The left aileron of a drone hangs on this spar, which also closes the back of the outer wing. Datum: x outward from the centreline, y from the hinge line, z from the chord.

- It fits between a rib face at x 880 and the tip rib at x 1424.
- It stands between two skins 1.1 mm thick. Their outsides are at z +24.0 and -5.0 at y -15, and run straight to +20.7 and -4.5 at y -0.8, where the skins end.
- The aileron's front edge is at y +0.8.
- Three hinges lie on the upper skin at x 929, 1140 and 1351. Each leaf reaches 13 mm forward and has three 2 mm screws, 8 mm long: two 7.5 mm from the pin at 9 mm to either side, one at 10.5 mm in the middle.
- The pushrod loads the inner hinge with up to 28 N.
- The rear face is open to weather.
- 30 a year.

Small wood screws need something to bite in, and spruce along the grain gives that at about 86 g for the whole length. Solid nylon would weigh more than twice as much.

The blank is sawn, then its upper and lower faces are routed to the slopes of the skins, less 0.05 mm for glue. That makes it 26.7 mm high in front and 22.8 mm behind. It is 544 mm long with a constant section, so one setting of the cutter does each face.

The front face is at y -15, which puts wood under the whole 13 mm leaf. The rear face stops at y -0.8, leaving 1.6 mm to the aileron.

Nine pilot holes of 1.4 mm are drilled square to the upper skin, about 6.3 mm into the wood, so the screws do not split it. The spar is painted because its rear face stays exposed.

The part in OpenSCAD (millimetres):

```openscad
// Left hinge spar, in the hinge frame: x = 0 is its inner end, 880 from the centreline; y and z are the brief's.

$fn = 96;

eps = 0.01;
BOND = 0.05;  // glue line
SPAN = 2860;
KINK = 880;

// Wing panel
WING_SPAR = 15;
WING_FLAP = 82;
WING_UPPER = 24;
WING_LOWER = 5;
WING_EDGE = 1.3;
WING_SKIN = 1.1;
WING_TIP = SPAN / 2;

HINGE_GAP = 0.8;
THICK_RIB_T = 6;
AILERON_HINGES = [929, 1140, 1351];
HINGE_KNUCKLE = 1.7;
HINGE_SCREWS = [[-9, 7.5], [0, 10.5], [9, 7.5]];
HINGE_PILOT = 1.4;
PILOT_DEPTH = 7.5;

WING_SPAR_LENGTH = WING_TIP - THICK_RIB_T - KINK;

function slope(side) =
    ((side > 0 ? WING_UPPER : WING_LOWER) - WING_EDGE) / (WING_SPAR + WING_FLAP);

// Height of the upper (1) or lower (-1) face so far behind the hinge line.
function wedge(side, behind, inset = 0) =
    side * ((side > 0 ? WING_UPPER : WING_LOWER)
            - slope(side) * (behind + WING_SPAR)
            - inset * norm([1, slope(side)]));

top_slope = atan(slope(1));
axis_height = wedge(1, 0) + HINGE_KNUCKLE / cos(top_slope) + BOND;

// In the hinge frame, each lying on the upper face.
module hinge_places() {
    for (x = AILERON_HINGES)
        translate([x - KINK, 0, axis_height])
            rotate([-top_slope, 0, 0])
                children();
}

module spar_section() {
    inset = WING_SKIN + BOND;
    polygon([
        for (p = [[-WING_SPAR, -1], [-HINGE_GAP, -1], [-HINGE_GAP, 1], [-WING_SPAR, 1]])
            [p[0], wedge(p[1], p[0], inset)]
    ]);
}

// In the hinge frame: the fixed leaves' screw holes, on top of the skin.
module spar_pilots() {
    hinge_places()
        for (s = HINGE_SCREWS)
            translate([s[0], -s[1], -HINGE_KNUCKLE])
                cylinder(h = 2 * PILOT_DEPTH, d = HINGE_PILOT, center = true);
}

difference() {
    rotate([90, 0, 90])
        linear_extrude(WING_SPAR_LENGTH)
            spar_section();
    spar_pilots();
}
```
